We need the cover over the left wheel well of a robot vacuum. It also closes the bearings of the swinging wheel arm and anchors its spring. Sizes are x from the robot's middle, y rearward from its centre, z up from the underside.

The well's rim is at z 23, around x 99.5 to 138.2 and y −55.9 to 42. The arm pivots at y −41, z 23, on journals of 28 mm at x 98.5 and 8 mm at x 139.2; the chassis has the lower half of each saddle. Its three bosses for 2.6 mm thread-forming screws end at z 23, at x 113, y −62.7, at x 107, y 48.8 and at x 131, y 48.8. Raised, the tyre has its axle at y 9, z 23, with a radius of 31, between x 101.5 and 117.5. The arm's gear case beside it then reaches z 44.5, between x 118.5 and 135.5.

A horn on the arm, 4 mm thick, spans x 118.5 to 134. At full droop it stands upright at y −34 to −30, up to z 55.5, and it swings 31° forward. Stop it at both ends. At full droop it must press a switch of 12.8 × 6.5 × 5.8 mm. The spring pulls with up to 8 N at x 131.5, z 52.5, and its rear loop is at y 35. Nothing may rise above z 58.

The raised tyre reaches z 54, but the horn, spring and switch need room above the roof and below z 58. So the roof has two levels. A hood with its inside at z 55 covers only the tyre and leaves it 1 mm. Beside it the roof's inside drops to 45.5, and spring and switch lie on top.

I mould it in ABS with 2 mm walls. The upper halves of both saddles are part of it, with 0.15 mm of play round the journals. The arm simply drops into the chassis, and this cover traps it with three screws.

The horn passes through a slot from y −47.6 to −30, whose two ends are the stops. Part of the rear end is cut back so that the horn's spring eye gets through. Two pegs place the switch where the horn reaches it at full droop. The spring's loop hangs in a 1.4 mm hole of an eye that grows out of a rib on the roof.

The part in FreeCAD (millimetres):

```python
"""Left wheel housing."""

import math
import FreeCAD as App
import Part
from FreeCAD import Vector

WALL = 2
DRAFT = 0.6  # degrees
SIDES = (1, -1)  # left, right
CLEAR = 3
SWITCH_PITCH = 6.5
SWITCH_PEG = 1.9
PLUNGER_FREE = 7.2
SWITCH_PRESS = 1.5
CASE_Z = 15.5
ARM_X, PIVOT_Y, PIVOT_Z, DROOP = 118.5, -41, 23, 31
CUP_D = 28
STUB_D = 8
HORN_Y = (7, 11)
HOOK_Z = 29.5
WELL = (99.5, 138.2, -55.9, 42)
ROOF_Z, HOOD, HOOD_Z = 45.5, (119, -14, 32), 55
WELL_SCREWS = [(113, -62.7), (107, 48.8), (131, 48.8)]
SPRING_X = 131.5
SPRING_END = 35.2
EYE_R, EYE_T, EYE_HOLE, HORN_RELIEF = 2.2, 1.8, 1.4, 0.3  # the eyes of the spring's loops, and how far the horn's rear face is set back where it presses the switch
DROP_SWITCH_X = 121


def polar(r, angle, at=(0, 0)):
    return (at[0] + r * math.cos(math.radians(angle)), at[1] + r * math.sin(math.radians(angle)))


HORN_REAR = PIVOT_Y + HORN_Y[1]
HORN_FRONT = PIVOT_Y + (HORN_Y[0] - (ROOF_Z + WALL - PIVOT_Z) * math.sin(math.radians(DROOP))) / math.cos(math.radians(DROOP))


def outline(box, radii, z):
    """A rectangle at height z, with a radius for each corner, anticlockwise from the low one."""
    x0, x1, y0, y1 = box
    arcs = []
    for k, (x, y, r) in enumerate(zip((x0, x1, x1, x0), (y0, y0, y1, y1), radii)):
        centre = (x + r if x == x0 else x - r, y + r if y == y0 else y - r)
        arcs.append([Vector(*polar(r, 180 + 90 * k + turn, centre), z) for turn in (0, 45, 90)])
    edges = []
    for arc, after in zip(arcs, arcs[1:] + arcs[:1]):
        if arc[0].distanceToPoint(arc[2]) > 1e-6:
            edges.append(Part.Arc(*arc).toShape())
        edges.append(Part.LineSegment(arc[2], after[0]).toShape())
    return Part.Wire(edges)


def grown(box, by):
    return (box[0] - by, box[1] + by, box[2] - by, box[3] + by)


def prism(box, radii, z0, z1):
    """A rounded rectangle drawn up from z0 to z1, narrowing by the draft."""
    by = (z1 - z0) * math.tan(math.radians(DRAFT))
    upper = outline(grown(box, -by), [max(r - by, 0) for r in radii], z1)
    return Part.makeLoft([outline(box, radii, z0), upper], True, True)


def block(x0, x1, y0, y1, z0, z1):
    return Part.makeBox(x1 - x0, y1 - y0, z1 - z0, Vector(x0, y0, z0))


EYE = (SPRING_END + 0.15, PIVOT_Z + HOOK_Z)  # takes the spring's rear loop


def housing_body(inset):
    """The wheel housing as a solid, made smaller by inset."""
    x0, x1, y0, y1 = grown(WELL, WALL - inset)
    foot, roof, top = PIVOT_Z - bool(inset), ROOF_Z + WALL - inset, HOOD_Z + WALL - inset
    edge = 1.5 * WALL - inset  # half a wall inside, and one wall more outside
    r = edge + 0.5

    body = block(x0 - 15, x1 + 5, y0 - 5, y1 + 5, foot, roof)
    hood = prism(grown((x0 - 5, *HOOD), WALL - inset), [r] * 4, roof - 1, top)
    body = body.fuse(hood).removeSplitter()

    # the hood's foot on the roof
    inner = [e for e in body.Edges
             if abs(e.CenterOfMass.z - roof) < 0.01
             and e.BoundBox.XMin > x0 - 14 and e.BoundBox.XMax < x1 + 4]
    body = body.makeFillet(WALL / 2 + inset, inner)
    body = body.common(prism((x0, x1, y0, y1), [r, 5 - inset, r, r], foot, top + 1)).Solids[0]

    # the rims of roof and hood, without the smooth edges round the hood's foot
    hx0, hx1, hy0, hy1 = x0 + 1, HOOD[0] + 2 * WALL, HOOD[1] - 2 * WALL, HOOD[2] + 2 * WALL
    rims = []
    for e in body.Edges:
        c = e.CenterOfMass
        round_hood = hx0 < c.x < hx1 and hy0 < c.y < hy1
        if e.BoundBox.ZMin > foot + 0.5 and (c.z > top - 0.05 or not round_hood):
            rims.append(e)
    return body.makeFillet(edge, rims)


def housing_core():
    """The housing's inside and its bearing seats."""
    seats = [Part.makeCylinder(d / 2 + 0.15, 6, Vector(x - 3, PIVOT_Y, PIVOT_Z), Vector(1, 0, 0))
             for d, x in ((CUP_D, WELL[0] - 1), (STUB_D, WELL[1] + 1))]
    return [housing_body(WALL), *seats]


def spring_eye():
    y, z = EYE
    x, end = SPRING_X - EYE_T / 2, y + 4.5
    a, b = Vector(x, end, z + EYE_R), Vector(x, y, z + EYE_R)
    c, d = Vector(x, y, z - EYE_R), Vector(x, end, z - EYE_R)
    wire = Part.Wire([
        Part.LineSegment(a, b).toShape(),
        Part.Arc(b, Vector(x, y - EYE_R, z), c).toShape(),
        Part.LineSegment(c, d).toShape(),
        Part.LineSegment(d, a).toShape(),
    ])
    return Part.Face(wire).extrude(Vector(EYE_T, 0, 0))


def make_wheel_housing():
    roof = ROOF_Z + WALL
    housing = housing_body(0)

    for x, y in WELL_SCREWS:
        cy = y - math.copysign(1, y)
        lug = outline((x - 3.5, x + 3.5, cy - 4.5, cy + 4.5), [2.5] * 4, PIVOT_Z)
        housing = housing.fuse(Part.Face(lug).extrude(Vector(0, 0, WALL)))
    housing = housing.fuse(prism((SPRING_X - 2, SPRING_X + 2, EYE[0] + 3.5, WELL[3] + 1.5), [0] * 4, roof - 3, EYE[1] + EYE_R + 0.3))
    housing = housing.fuse(spring_eye()).removeSplitter()
    housing = housing.cut(Part.makeCylinder(EYE_HOLE / 2, 4, Vector(SPRING_X - 2, *EYE), Vector(1, 0, 0)))

    for core in housing_core():
        housing = housing.cut(core)
    for x, y in WELL_SCREWS:
        housing = housing.cut(Part.makeCylinder(CLEAR / 2, 4, Vector(x, y, PIVOT_Z - 1)))
    housing = housing.cut(block(ARM_X - 0.6, ARM_X + CASE_Z + 0.6, HORN_FRONT, HORN_REAR, ROOF_Z - 0.5, roof + 1))  # its ends stop the horn
    housing = housing.cut(block(SPRING_X - 2.6, ARM_X + CASE_Z + 0.6, HORN_REAR - 1, HORN_REAR + 4, ROOF_Z - 0.5, roof + 1))  # lets the horn's eye through

    switch_y = HORN_REAR - HORN_RELIEF + PLUNGER_FREE - SWITCH_PRESS + 0.03
    for s in SIDES:
        housing = housing.fuse(Part.makeCylinder(SWITCH_PEG / 2, 4, Vector(DROP_SWITCH_X + s * SWITCH_PITCH / 2, switch_y, roof - 1)))
    return housing.removeSplitter()


result = make_wheel_housing()
Part.show(result)
```
